A 230 V, 65 VA transformer needs the three-legged half of its magnetic core. The middle leg passes through the coils, and the flux returns through the two outer legs.

Distances are from the middle leg's centreline and the plane of the leg ends.
- Peak flux in the middle leg is 1.33 mWb at 50 Hz; keep the average across each leg below 1.4 T.
- The coil body has an opening 28.5 x 38 mm. Over its insulation it is 41.7 mm long and 55.6 mm across.
- A straight yoke, 84 x 14 mm and 37.5 mm thick, closes the leg ends. It is joined permanently along its two outer edges, and no gap is allowed at any leg.
- One M4 screw for the mounting feet passes through 49 mm behind the leg ends, 35 mm off the centreline on the chassis side.
- Heat leaves by free air at 40 °C.
- 10,000 a year.

Flux that alternates at 50 Hz calls for thin sheets, which limit eddy currents. I use 72 sheets of 0.5 mm M400-50A, stamped in one die, in a 37.5 mm stack. They have no interlocks: a fixture holds them until the weld to the yoke, which crosses every sheet, binds them.

The middle leg is 28 mm wide, which slides into the 28.5 mm opening. Its steel is 28 x 36 = 1,008 mm², so 1.33 mWb gives 1.32 T. Each outer leg and the back carry half the flux, so 14 mm is enough for the same density.

The windows are 42 x 14 mm. They clear the 41.7 mm coil body by 0.3 mm and leave 56 mm across for its 55.6. The total height is then 28 + 4 x 14 = 84 mm, flush with the yoke.

The 4.5 mm holes sit in the outer corners, where the flux is thinnest. The screw needs only one; with the second, the stack fits either way up. At the leg ends the outline is sunk 0.6 mm on the outer edges, so that the weld bead to the yoke starts below the surface.

The model, in build123d:

```python
"""E stack, cut from the whole 70 x 84 mm core.

The origin is the whole core's centre: the middle leg lies along X and the leg ends are at x = -21.
"""

from build123d import *

CORE_H, CORE_W, LEG, WINDOW_L = 84, 70, 14, 42
TONGUE = 2 * LEG
STACK = 37.5
SHEETS = 72
LINE_EVERY, LINE_W, LINE_DEPTH = 3, 0.25, 0.25  # die roll and break of the blanked edges, as one line for three sheets
HOLE_D, HOLE_X, HOLE_Z = 4.5, 28, 35
SEAM_W, SEAM_DEPTH = 5, 0.6
CRATER_R, CRATER_OUT = 4.5, 2.2  # the arc melts the corner away at each end of a seam; drawn into the stacks
keep = Keep.TOP

joint = -WINDOW_L / 2
seam_r = SEAM_W**2 / (8 * SEAM_DEPTH) + SEAM_DEPTH / 2
with BuildPart() as stack:
    with BuildSketch(Plane.XZ):
        Rectangle(CORE_W, CORE_H)
        with GridLocations(0, TONGUE + LEG, 1, 2):
            Rectangle(WINDOW_L, LEG, mode=Mode.SUBTRACT)
        with GridLocations(2 * HOLE_X, 2 * HOLE_Z, 2, 2):
            Circle(HOLE_D / 2, mode=Mode.SUBTRACT)
        with Locations((joint, 0)), GridLocations(0, CORE_H + 2 * (seam_r - SEAM_DEPTH), 1, 2):
            Circle(seam_r, mode=Mode.SUBTRACT)  # the sunken weld seams, stamped in
    extrude(amount=STACK / 2, both=True)
    with Locations((joint, 0)), Locations(Plane.YZ), GridLocations(STACK + 2 * CRATER_OUT, CORE_H + 2 * CRATER_OUT, 2, 2):
        Sphere(CRATER_R, mode=Mode.SUBTRACT)
    # Lines between the sheets
    with BuildSketch(*[Plane.XZ.offset(STACK * (n / SHEETS - 0.5)) for n in range(LINE_EVERY, SHEETS, LINE_EVERY)]):
        Rectangle(CORE_W, CORE_H)
        Rectangle(CORE_W - 2 * LINE_DEPTH, CORE_H - 2 * LINE_DEPTH, mode=Mode.SUBTRACT)
    extrude(amount=LINE_W / 2, both=True, mode=Mode.SUBTRACT)
    split(bisect_by=Plane.YZ.offset(joint), keep=keep)

result = stack.part
```
